Design the weather cover on top of a forestry drone. Under it sit the flight controller and a satellite receiver that must see the sky through it.

Take the deck's surface as datum. The electronics fill a round space 316 mm across and 75 mm high. A closed-cell foam ring lies on the deck from 187.5 to 194 mm radius; it is 4 mm thick and seals when squeezed to 2.7 mm. Four posts inside the ring, at 45°, 135°, 225° and 315°, each offer a radial M4 thread 17 mm above the deck. Their outer faces are at 187.3 mm radius and their tops 24 mm high.

The cover meets rain, sun, wet snow and −20 °C, and comes off for service. Twelve a year are needed.

Metal would blind the receiver, so the cover is plastic. ASA withstands sunlight, and vacuum forming over a single raised tool suits twelve a year. A 5 mm sheet is drawn to about 2 mm.

The skirt rises to 50 mm above the deck with 3° of draft, so that the part leaves the tool. Its inner radius grows from 186 mm at the top of the skirt to 188.5 mm at the rim, which clears the posts by 0.1 mm at their tops and more below. That holds at 20 °C. At −20 °C the ASA shrinks about 0.5 mm more in radius than the aluminium deck, so the skirt then bears on the post tops and is spread there by about 0.4 mm. That is 0.2% of its radius, which the thin skirt takes by flexing. The rim is trimmed to stand 2.7 mm above the deck, wholly on the foam ring.

Above the skirt the cover is a near-hemisphere, 226 mm high inside. The electronics need only 75 mm, but a flat lid would collect wet snow over the receiver.

Four 5 mm holes, 17 mm above the deck, give the M4 screws 0.5 mm of play all round for the scatter of trimming. They are sealed by rubber washers.

The part in FreeCAD (millimetres):

```python
"""Dome."""

import math
import FreeCAD as App
import Part
from FreeCAD import Vector


def sin(a):
    return math.sin(math.radians(a))


def cos(a):
    return math.cos(math.radians(a))


def tan(a):
    return math.tan(math.radians(a))


def polar(r, a, z):
    return Vector(r * cos(a), r * sin(a), z)


DOME_R, DOME_SKIRT, DOME_WALL, DOME_DRAFT = 186, 50, 2, 3
DOME_GAP = 2.7
DOME_SCREW_AT = 17
DOME_ANGLES = (45, 135, 225, 315)


def half_section(outer):
    """The face between an outline (radius, z) and the axis; a third number is the radius of the arc that leads to that point."""
    points = list(outer) + [(0, outer[0][1])]
    edges = []
    for a, b in zip(points, points[1:] + points[:1]):
        start, end = Vector(a[0], 0, a[1]), Vector(b[0], 0, b[1])
        if len(b) > 2:
            chord = end - start
            sagitta = b[2] - math.sqrt(b[2] ** 2 - (chord.Length / 2) ** 2)
            outward = Vector(chord.z, 0, -chord.x).normalize()
            middle = (start + end) * 0.5 + outward * sagitta
            edges.append(Part.Arc(start, middle, end).toShape())
        else:
            edges.append(Part.LineSegment(start, end).toShape())
    return Part.Face(Part.Wire(edges))


DOME_INSIDE = [(DOME_R + (DOME_SKIRT - DOME_GAP) * tan(DOME_DRAFT), DOME_GAP), (DOME_R, DOME_SKIRT), (0, DOME_SKIRT + DOME_R * (1 - sin(DOME_DRAFT)) / cos(DOME_DRAFT), DOME_R / cos(DOME_DRAFT))]
DOME_OUTSIDE = [(DOME_INSIDE[0][0] + DOME_WALL, DOME_GAP), (DOME_R + DOME_WALL, DOME_SKIRT), (0, DOME_INSIDE[2][1] + DOME_WALL, DOME_INSIDE[2][2] + DOME_WALL)]
DOME_SCREW_R = DOME_R + DOME_WALL + (DOME_SKIRT - DOME_SCREW_AT) * tan(DOME_DRAFT)
# Each bore is 5 wide and 4 deep, and starts 1 outside the skirt
DOME_BORES = [Part.makeCylinder(5 / 2, 1 + 4, polar(DOME_SCREW_R + 1, a, DOME_SCREW_AT), polar(-1, a, 0)) for a in DOME_ANGLES]

outside = half_section(DOME_OUTSIDE).revolve(Vector(0, 0, 0), Vector(0, 0, 1), 360)
inside = half_section(DOME_INSIDE).revolve(Vector(0, 0, 0), Vector(0, 0, 1), 360)

result = outside.cut(inside).cut(DOME_BORES)
Part.show(result)
```
